- Job: gives the screws of a removable electronics tray their hold inside the floor of a small tracked robot's steel hull. One is needed at each end of the tray.
- Floor: 3 mm steel; the part lies on its inner face.
- Screws: four M5 x 16 come up from below, on one line across the hull, at 42 and 126 mm either side of the middle. Each passes a 6 mm tray, a 1 mm washer and the floor, so 6 mm is left.
- Room: a bulkhead stands 10 mm from the screw line. The hull's sides are 146 mm either side of the middle.
- Load: tray and electronics, about 3 kg, with driving shocks, and the squeeze of a foam gasket.
- Environment: the underside is wet and muddy; no water may pass the screws.
- Needed: 80 a year.

The 3 mm floor alone would give an M5 screw fewer than four turns of thread, and a hole right through to the electronics. A thicker strip inside solves both.

I saw it from 15 mm square S235 bar, which welds to the steel floor and needs no other shaping. The four threads are blind: 8 mm of thread in a hole drilled 10.4 mm deep. The screws use 6 mm of that, and the closed end lets no water through the bar. Water could still come up through the floor's screw holes and creep out under the bar, so its foot must be sealed all round.

At 15 mm wide, the bar leaves 2.5 mm to the bulkhead. It is 280 mm long, which stops 6 mm short of each hull side and still carries the outer screws 14 mm from its ends. It is drilled and tapped before welding, and powder coated with the hull. After coating, polyurethane sealant is run along its open side and both ends, and fills the 2.5 mm slit to the bulkhead.

The part in build123d (millimetres):

```python
"""Floor bar."""

from build123d import *

PITCH = {2: 0.4, 2.5: 0.45, 3: 0.5, 4: 0.7, 5: 0.8, 6: 1, 8: 1.25, 10: 1.5, 12: 1.75, 16: 2}  # ISO metric coarse
UP, DOWN = (Align.CENTER, Align.CENTER, Align.MIN), (Align.CENTER, Align.CENTER, Align.MAX)
FLIP = Rot(180, 0, 0)
HULL_Y = 150
SIDE = 4
INSIDE_Y = HULL_Y - SIDE
FLOOR_BAR = 15
FLOOR_SCREW_Y = (-126, -42, 42, 126)


def grid(xs, ys, z=0, down=False):
    return [Pos(x, y, z) * (FLIP if down else Pos()) for x in xs for y in ys]


def drilled(spots, d, depth):
    with Locations(*spots):
        Cylinder(d / 2, depth, align=DOWN, mode=Mode.SUBTRACT)


def tapped(spots, m, depth):
    """A blind thread, drilled three pitches deeper."""
    drilled(spots, m, depth)
    drilled(spots, round(m - PITCH[m] + 0.001, 2 if m < 3 else 1), depth + 3 * PITCH[m])


with BuildPart() as bar:
    Box(FLOOR_BAR, 2 * INSIDE_Y - 12, FLOOR_BAR, align=UP)
    tapped(grid([0], FLOOR_SCREW_Y, down=True), 5, 8)

result = bar.part
```
